Please design the plate that closes the ends of a conveyor oven's base. The same plate should fit left and right, so we need 800 a year.

Measure from the middle of its bottom edge, on the outer face. Against its back stands a folded shell of 1.2 mm sheet, 520 wide and 205 high outside, with an outside radius of 2.4 at all four corners. The shell's top ledges stop 198 mm either side of the middle. Two inner walls also end against the plate; their facing sides are 195 mm either side of the middle. Between them lies an open pit.

Operators lay boards on the belt at one end and lift them off at the other, 80 an hour. Their hands pass over the plate's top edge, as the belt surface lies 26 mm below it. The belt and its wheels come within 44 mm of the outer face.

The air carries some flux vapour.

The plate has to close a 520 x 205 section and offer a safe edge to hands that cross it all day. It is laser-cut from 1.2 mm DC01, the gauge of the shell it is welded to, and powder-coated with the finished base.

Its corners have a radius of 2.4, so they follow the shell's bends and leave no points standing out.

Over the pit, the top edge would be bare sheet for 390 mm: sharp, and easily bent. I fold it inward by 12 mm. Hands then meet a rounded bend, and the rim stiffens the edge. It still leaves 32 mm to the belt.

The fold alone would only move the bare cut edge 12 mm inward, where a hand that reaches 26 mm down to the belt bears on it. So both corners of that edge, and the rim's two end corners, are rounded to 0.5 mm ahead of folding, while the blank is flat. Of the sheet's 1.2 mm, that leaves a flat of 0.2 mm between the two roundings.

The rim is 387.6 long, which gives 1.2 mm of air to each inner wall. Small reliefs at its ends let it fold without tearing the plate beside it.

Everything is symmetrical about the middle, so one plate serves both ends.

The model, in FreeCAD:

```python
"""End wall."""

import math

import FreeCAD as App
import Part
from FreeCAD import Vector

SKIN = 1.2  # painted panels
PLATE = 5
BASE_W = 520
BASE_H = 205
PIT_W = 390
RIM = 12
RIM_ROUND = 0.5  # on the rim's free edge, where hands bear


def fold(t, length):
    """Folded sheet, centred on the XZ plane. The bend has an inside radius of t."""
    y = -length / 2
    bend = Vector(-2 * t, y, BASE_H - 2 * t)
    diagonal = Vector(math.sqrt(0.5), 0, math.sqrt(0.5))

    p1 = Vector(0, y, BASE_H - RIM)
    p2 = Vector(0, y, bend.z)
    p3 = Vector(bend.x, y, BASE_H)
    p4 = Vector(-RIM, y, BASE_H)
    p5 = Vector(-RIM, y, BASE_H - t)
    p6 = Vector(bend.x, y, BASE_H - t)
    p7 = Vector(-t, y, bend.z)
    p8 = Vector(-t, y, BASE_H - RIM)

    profile = Part.Wire([
        Part.LineSegment(p1, p2).toShape(),
        Part.Arc(p2, bend + diagonal * (2 * t), p3).toShape(),
        Part.LineSegment(p3, p4).toShape(),
        Part.LineSegment(p4, p5).toShape(),
        Part.LineSegment(p5, p6).toShape(),
        Part.Arc(p6, bend + diagonal * t, p7).toShape(),
        Part.LineSegment(p7, p8).toShape(),
        Part.LineSegment(p8, p1).toShape(),
    ])
    return Part.Face(profile).extrude(Vector(0, length, 0))


wall = Part.makeBox(SKIN, BASE_W, BASE_H, Vector(-SKIN, -BASE_W / 2, 0))
corners = [e for e in wall.Edges if abs(e.Length - SKIN) < 1e-6]
wall = wall.makeFillet(2 * SKIN, corners)

# bend reliefs
wall = wall.cut(Part.makeBox(2 * PLATE, PIT_W, 6 * SKIN, Vector(-PLATE, -PIT_W / 2, BASE_H - 3 * SKIN)))

rim = fold(SKIN, PIT_W - 2 * SKIN)
free_edge = [e for e in rim.Edges if all(abs(v.X + RIM) < 1e-6 for v in e.Vertexes)]
rim = rim.makeFillet(RIM_ROUND, free_edge)  # rounded ahead of folding

wall = wall.fuse(rim).removeSplitter()

result = wall
Part.show(result)
```
